The magnet of a motor starter runs on 50 Hz, and its pull would fall to zero a hundred times a second. A closed conducting loop round part of each outer pole has to delay some of the flux, so that the armature stays down quietly. Design that loop; at two per starter we use 200,000 a year.

The pole is 16 mm wide and 8 mm deep. A slot runs across its full width, centred 5.3 mm in from the pole's outer side. It is 1.6 mm deep, 1.7 mm wide at the mouth and 2.1 mm at the bottom. The loop encloses the iron between this slot and the outer side, where the flux density peaks at about 1.3 T.

The armature strikes the pole face at every closing, so nothing may stand above that face, and the loop must not shake out. There is 3 mm free beside the pole and 4 mm beyond its outer side.

The loop works by the current induced in it, so its resistance must be low. The enclosed iron is 4.45 x 16 = 71 mm², which gives only 4.44 x 50 x 1.3 x 71e-6 = 0.02 V. Copper suits this; brass has over three times the resistance and would delay the flux less.

The ring is stamped in one piece from 1.2 mm sheet, so there is no joint to add resistance. Its rim is 1.5 mm wide, a section of 1.8 mm². The window, 16.2 x 4.65 mm, drops over the pole with 0.1 mm to spare on each side, and the inner bar enters the 1.7 mm slot mouth with the same play.

A punch then flattens that bar from 1.2 to 0.9 mm, and the copper spreads to 2.1 mm at the slot's bottom. This is wider than the mouth, so the ring cannot shake out. The rest of the ring lies 0.4 mm below the pole face, clear of the armature's blows.

The model, in FreeCAD:

```python
"""Shading ring. The ring drops over the pole; a punch then spreads its inner bar into the dovetail."""

import FreeCAD as App
import Part
from FreeCAD import Vector

PLAY = 0.2
STACK = 16
LEG_Y = (20.5, 28.5)
POLE_Z = 30
RING_Y, RING_RIM, RING_T, RING_Z = LEG_Y[0] + 2.7, 1.5, 1.2, POLE_Z - 1.6
RING_MOUTH, RING_ROOT, RING_STAKED = 1.7, 2.1, 0.9
RING = (STACK + PLAY, LEG_Y[1] - RING_Y + (PLAY - RING_RIM) / 2)


def mirrored(points, middle=0):
    """A whole outline from its right half."""
    return [(middle + u, v) for u, v in points] + [(middle - u, v) for u, v in reversed(points)]


def dovetail(y, z, height):
    """Section of a shading ring's slot, from its root up to this height."""
    top = RING_ROOT - (RING_ROOT - RING_MOUTH) * height / (POLE_Z - RING_Z)
    return mirrored([(RING_ROOT / 2, z), (top / 2, z + height)], y)


def block(length, width, thickness):
    return Part.makeBox(length, width, thickness, Vector(-length / 2, -width / 2, 0))


def plate(length, width, thickness, r):
    flat = block(length, width, thickness)
    corners = [e for e in flat.Edges if e.BoundBox.ZLength > thickness / 2]
    return flat.makeFillet(r, corners)


staked = True

length, width = RING
bar = -(width + RING_RIM) / 2
ring = plate(length + 2 * RING_RIM, width + 2 * RING_RIM, RING_T, 1)
ring = ring.cut(block(length, width, RING_T))
if staked:
    corner = Vector(-STACK / 2, bar - RING_ROOT / 2, RING_STAKED)
    ring = ring.cut(Part.makeBox(STACK, RING_ROOT, RING_T - RING_STAKED, corner))
    points = [Vector(-STACK / 2, y, z) for y, z in dovetail(bar, 0, RING_STAKED)]
    section = Part.Face(Part.makePolygon(points + points[:1]))
    ring = ring.fuse(section.extrude(Vector(STACK, 0, 0))).removeSplitter()

result = ring
Part.show(result)
```
